A servo case 19.4 x 40.0 mm at its lower rim needs closing at z 2.7, measured up from the surface it stands on, and its walls there are 0.9 thick; in each corner a screw post ends at the same height and reaches 2.0 inward from the screw's axis. Four 2 mm screws on 15 x 35.4, with heads 3.5 across and 1.3 high, clamp this part upward and must not protrude below z 0; inside, two 3 mm foam pads on its floor must be squeezed by 0.8 against a board at z 3.4. In the lead-end wall a notch, 6.2 wide at the rim and narrowing 5 degrees a side, has its roof at z 7.8 and holds a rubber neck 3.4 high that wants 0.4 of squeeze, for 200,000 servos a year in damp, dusty use.

The foam fixes the floor: 3.0 less 0.8 leaves 2.2 below the board, so the inner face lies at z 1.2.

Each screw head sits in a corner recess of 2.1 radius with its seat at z 1.7. The head ends at z 0.4, clear of the ground, and clamps 1.0 mm of plastic. The field between the recesses drops to z 0 and has slanted sides.

A lip 0.4 high enters the case walls with 0.05 of play and keeps out dust, though not water. At the lead end a tongue rises to z 4.8. It leaves 3.0 mm under the notch's roof and so gives the rubber its 0.4 of squeeze; its sides follow the notch's 5 degrees.

The part is moulded in ABS, parted at the seam, with every feature drawn along z and no slides.

CAD program (FreeCAD, mm):

```python
"""Bottom cover."""

from math import radians, sqrt, tan
import FreeCAD as App
import Part
from FreeCAD import Vector

CASE_W = 19.8
CASE_L = 40.4
CASE_R = 1.2
DRAFT = 0.5
WALL = 1.0
FIT = 0.05  # play a side at the lip and the tongue
INSIDE_R = 0.3
RIM_Z = 1.7
LOW_SEAM = 2.7
SCREW_GRID = (15.0, 35.4)
SCREW_HOLE = 2.2
LUG_Z = 26.5
FIELD_INSET, FIELD_CHAMFER, HEAD_ROOM_R = 0.6, 1.2, 2.1
COVER_LIP_H, COVER_LIP_T, COVER_FLOOR = 0.4, 1.0, 1.2
MIDDLE_WALL = 0.9
POST_R = 2.0
COVER_LIP_Z = LOW_SEAM + COVER_LIP_H
LEAD_Z = 6.3
RELIEF_NOTCH_H = 3.0
RELIEF_NOTCH_W, RELIEF_NOTCH_SLANT = 6.2, 5  # at its mouth; it narrows onto the neck
QUADRANTS = ((1, 1), (-1, 1), (-1, -1), (1, -1))


def edges_at(piece, z):
    """The edges that lie level at height z."""
    return [e for e in piece.Edges if all(abs(v.Z - z) < 0.01 for v in e.Vertexes)]


def shrink(z):
    """How far the case's outside has drawn in at height z. It is widest at LUG_Z, the underside of its mounting lugs."""
    return abs(z - LUG_Z) * tan(radians(DRAFT))


def outline(inset, z):
    x, y, r = CASE_W / 2 - inset, CASE_L / 2 - inset, CASE_R - inset
    arcs = []
    for n, (i, j) in enumerate(QUADRANTS):
        center = Vector(i * (x - r), j * (y - r), z)
        arcs.append(Part.makeCircle(r, center, Vector(0, 0, 1), 90 * n, 90 * n + 90))
    edges = []
    for arc, following in zip(arcs, arcs[1:] + arcs[:1]):
        edges += [arc, Part.makeLine(arc.Vertexes[-1].Point, following.Vertexes[0].Point)]
    return Part.Wire(edges)


def cross(inset, radius, z):
    """The outline without its four corners, each reaching `radius` inward from its case screw."""
    x, y = CASE_W / 2 - inset, CASE_L / 2 - inset
    sx, sy = SCREW_GRID[0] / 2, SCREW_GRID[1] / 2
    mid = radius / sqrt(2)
    corners = []
    for i, j in QUADRANTS:
        points = [
            Vector(i * x, j * (sy - radius), z),
            Vector(i * sx, j * (sy - radius), z),
            Vector(i * (sx - mid), j * (sy - mid), z),
            Vector(i * (sx - radius), j * sy, z),
            Vector(i * (sx - radius), j * y, z),
        ]
        if i * j < 0:
            points.reverse()
        corners.append(points)
    edges = []
    for p, following in zip(corners, corners[1:] + corners[:1]):
        edges += [
            Part.makeLine(p[0], p[1]),
            Part.Arc(p[1], p[2], p[3]).toShape(),
            Part.makeLine(p[3], p[4]),
            Part.makeLine(p[4], following[0]),
        ]
    return Part.Wire(edges)


def tapered_cross(inset, radius, z, end_z, taper):
    """A cross that narrows by `taper` degrees a side from height z to end_z."""
    draw_in = abs(end_z - z) * tan(radians(taper))
    return Part.makeLoft([cross(inset, radius, z), cross(inset + draw_in, radius + draw_in, end_z)], True, True)


COVER_LIP_INSET = shrink(LOW_SEAM) + MIDDLE_WALL + FIT
END_WALL_Y = CASE_L / 2 - shrink(LOW_SEAM) - MIDDLE_WALL / 2

# Rim, and the slanted field with a recess for each screw head
rim_inset = shrink(LOW_SEAM)
rim_draw_in = (LOW_SEAM - RIM_Z) * tan(radians(2))
rim = Part.makeLoft([outline(rim_inset, LOW_SEAM), outline(rim_inset + rim_draw_in, RIM_Z)], True, True)
rim = rim.makeFillet(0.3, edges_at(rim, RIM_Z))
field = Part.Face(cross(rim_inset + FIELD_INSET, HEAD_ROOM_R, 0)).extrude(Vector(0, 0, RIM_Z))
sides = [e for e in edges_at(field, 0) if e.Length > SCREW_GRID[0] / 2]
field = field.makeChamfer(FIELD_CHAMFER, sides)

# Lip that enters the middle case and stays clear of the board
lip = tapered_cross(COVER_LIP_INSET, POST_R + 3 * FIT, LOW_SEAM, COVER_LIP_Z, 5)
cover = rim.fuse(field).fuse(lip).removeSplitter()
cover = cover.cut(tapered_cross(COVER_LIP_INSET + COVER_LIP_T, HEAD_ROOM_R + WALL, COVER_LIP_Z, COVER_FLOOR, 3))
# The field's chamfers end at this height too, and are rounded along with the floor
cover = cover.makeFillet(INSIDE_R, edges_at(cover, COVER_FLOOR))

# Tongue that closes the notch under the strain relief
tongue_top = LEAD_Z - RELIEF_NOTCH_H / 2
tongue_y = END_WALL_Y - FIT - WALL / 2
half_base = RELIEF_NOTCH_W / 2 - FIT
half_top = half_base - (tongue_top - LOW_SEAM) * tan(radians(RELIEF_NOTCH_SLANT))
tongue = Part.Face(Part.makePolygon([
    Vector(-half_base, tongue_y, LOW_SEAM),
    Vector(half_base, tongue_y, LOW_SEAM),
    Vector(half_top, tongue_y, tongue_top),
    Vector(-half_top, tongue_y, tongue_top),
    Vector(-half_base, tongue_y, LOW_SEAM),
])).extrude(Vector(0, WALL, 0))
cover = cover.fuse(tongue).removeSplitter()

for i, j in QUADRANTS:
    screw = Vector(i * SCREW_GRID[0] / 2, j * SCREW_GRID[1] / 2, 0)
    cover = cover.cut(Part.makeCylinder(SCREW_HOLE / 2, LOW_SEAM, screw))

result = cover
Part.show(result)
```
